A power shelf has a wiring duct along each side. The duct also fixes the shelf to the rack and rests on its ledge. Needed: 2,000 a year, for dry indoor air.

Positions: x from the front edge, y outward from the tray's wall, z from mid height.

- The outer face must lie at y 46.5 to suit the rack; height 44.7 at most.
- Rack: M5 screws at x 26 and 148, z 0; a peg needing a 4.5 mm hole at x 38, z 0.
- Tray and lid: M3 threads in the wall at x 17, 77, 474 and 532, z ±15.15, reached from outside.
- Six 7 mm wires run through in two rows of three, 8.4 apart, centred on y 23.25.
- A cable clamp in the front end takes two flush M3 screws through one horizontal face, at x 7, y 7.75 and 38.75.
- A corner cap begins at x 637; its spigot, 41.3 high, enters the duct by 26.
- Load: half of a 32.5 kg shelf, 160 N.

The duct must be stiff, hold wires and be screwed on from outside. A C-section of 1 mm galvanised steel does all three. It is punched flat, then folded: first the two 11 mm lips, then top and bottom over a gooseneck tool.

It is 44.3 mm high and 637 mm long. The 42.3 mm inside leaves the cap's spigot 0.5 mm above and below. The lips lie against the tray's wall and carry 3.8 mm holes for the M3 screws. Opposite each one, a 6 mm hole in the outer wall lets the 5.6 mm screw head and the driver through.

Two 6.4 mm holes take clinched M5 nuts with closed ends, so a long rack screw cannot reach the wires. The peg gets its 4.5 mm hole.

The holes for the wall screws, nuts and peg are symmetrical about mid height. The same piece, turned over, therefore fits the other side, and one punching program serves both.

CAD program (FreeCAD, mm):

```python
"""Side channel. One piece for both sides: drawn as on the left, seen from the front; turned over for the right."""

import FreeCAD as App
import Part
from FreeCAD import Vector

WIDTH, DEPTH, HEIGHT = 537, 637, 44.3  # open rack 1OU
MID = HEIGHT / 2
SHEET, BEND_R = 1, 1
WALL_Y = 222  # outside of the tray's walls
SIDE_X, SIDE_Z = (17, 77, 474, 532), MID - 7  # channel screws, above and below mid height
M3_CLEAR = 3.4
SINK_D = 4.8
SIDE_HOLE = 3.8  # takes up the scatter of the bends between the channel screws
CHANNEL_W, CHANNEL_LIP = WIDTH / 2 - WALL_Y, 11
DUCT_Y = CHANNEL_W / 2
LONG_SLOT_X, LONG_SLOT_L, LONG_SLOT_W = 84, 156, 5
RELIEFS, RELIEF_DEEP = ((17, 5), (77, 5), (430, 94), (532, 5)), 3  # through the lips' bends
ACCESS_D, PEG_X, PEG_D = 6, 38, 4.5
RACK_X, RACK_HOLE = (26, 148), 6.4  # M5 nuts for the rack's screws; closed ends keep the screws off the wires
SPARE_D, SPARE_Y, SPARE_HOLES = 4, 38, ((165, -1), (547, 1), (607, 1))
CLAMP_X = 7
CLAMP_SCREW_Y = 15.5


def bar(width, height, radius):
    """A bar with rounded edges along the whole channel."""
    box = Part.makeBox(DEPTH, width, height, Vector(0, DUCT_Y - width / 2, -height / 2))
    return box.makeFillet(radius, [e for e in box.Edges if e.BoundBox.XLength > DEPTH / 2])


def pins(y, places, diameter):
    """Cutters for holes through the sheet whose outer or inner face is at y, towards -y."""
    return [
        Part.makeCylinder(diameter / 2, SHEET, Vector(px, y, pz), Vector(0, -1, 0))
        for px, pz in places
    ]


z = MID - SHEET / 2
screws = [(x, s * SIDE_Z) for x in SIDE_X for s in (-1, 1)]

# folded sheet, open between the lips
gap = HEIGHT - 2 * CHANNEL_LIP
channel = bar(CHANNEL_W, HEIGHT, BEND_R + SHEET)
channel = channel.cut(bar(CHANNEL_W - 2 * SHEET, HEIGHT - 2 * SHEET, BEND_R))
channel = channel.cut(Part.makeBox(DEPTH, 4 * SHEET, gap, Vector(0, -2 * SHEET, -gap / 2)))

# holes in the lips and in the web
channel = channel.cut(
    pins(SHEET, screws, SIDE_HOLE)
    + pins(CHANNEL_W, screws, ACCESS_D)
    + pins(CHANNEL_W, [(x, 0) for x in RACK_X], RACK_HOLE)
    + pins(CHANNEL_W, [(PEG_X, 0)], PEG_D)
)

channel = channel.cut(
    Part.makeBox(
        LONG_SLOT_L,
        LONG_SLOT_W,
        HEIGHT,
        Vector(LONG_SLOT_X - LONG_SLOT_L / 2, DUCT_Y - LONG_SLOT_W / 2, -MID),
    )
)
for x, length in RELIEFS:
    for side in (MID, -MID):
        corner = Vector(x - length / 2, -RELIEF_DEEP, side - RELIEF_DEEP)
        channel = channel.cut(Part.makeBox(length, 2 * RELIEF_DEEP, 2 * RELIEF_DEEP, corner))
for x, s in SPARE_HOLES:
    channel = channel.cut(
        Part.makeCylinder(SPARE_D / 2, 2 * SHEET, Vector(x, SPARE_Y, s * z - SHEET))
    )

# clamp screws, sunk from below
for s in (-1, 1):
    head = Vector(CLAMP_X, DUCT_Y + s * CLAMP_SCREW_Y, -MID)
    channel = channel.cut(Part.makeCylinder(M3_CLEAR / 2, 2 * SHEET, head))
    channel = channel.cut(
        Part.makeCone(SINK_D / 2, M3_CLEAR / 2, (SINK_D - M3_CLEAR) / 2, head)
    )

result = channel.removeSplitter()
Part.show(result)
```
